In a double-bellows pump, the air that shortens one bellows must stretch the other, and the push travels between two steel plates at the pump's ends through a pair of parallel members, 75 mm above and below the axis. Measured from the pump's middle, the plates' inner faces lie at 189 mm on both sides, and each plate has a 6.6 mm hole for an M6 bolt that reaches 11.4 mm past that face; between them the member slides in two PTFE bushes of 12.4 mm fitted bore, 8 mm long and centred 141 mm from the middle, inside a guard tube of 16 mm bore. Each member takes 1.72 kN in compression at a full stop and moves to and fro over 13 mm, up to 120 cycles a minute, in air that may carry traces of acid fumes, and the yearly need is 1,200.

Compression over a long free length makes buckling the first check. The rod is 12 mm bright bar in 304, faced, tapped and passivated. The bar's smooth surface runs in the PTFE bushes as it is, and stainless steel needs no coat that would wear there.

- **Diameter:** 12 mm leaves 0.2 mm all round in the bushes. Taken as hinged at both ends, it buckles at π² x 193,000 x 1,018 / 378² = 13.6 kN, about eight times the load.
- **Length:** 378 mm, faced square, so the plates bear on the ends and the bolts only hold them there.
- **Threads:** M6, 15 mm deep, takes the bolt's 11.4 mm without bottoming. It leaves a 3 mm wall. The chamfered end bears on the plate round its 6.6 mm hole with 1,721 / 61 = 28 MPa.
- **Edges:** 0.5 mm chamfers keep the ends from scraping the bushes as the rod is pushed through.

The model, in CadQuery:

```python
"""Link rod."""

import cadquery as cq

LINK_AT = 189
LINK_ROD_D, LINK_TAP_L = 12, 15
CORE = {4: 3.3, 6: 5}
TAP_ROOM = 3


def tapped(body, d, face, length):
    """Blind tapped hole in the middle of an end face, with the core hole drilled deeper."""
    return body.faces(face).workplane().cboreHole(CORE[d], d, length, length + TAP_ROOM)


rod = (
    cq.Workplane("XY")
    .cylinder(2 * LINK_AT, LINK_ROD_D / 2)
    .edges("%CIRCLE")
    .chamfer(0.5)
)
for end in (">Z", "<Z"):
    rod = tapped(rod, 6, end, LINK_TAP_L)

result = rod
```
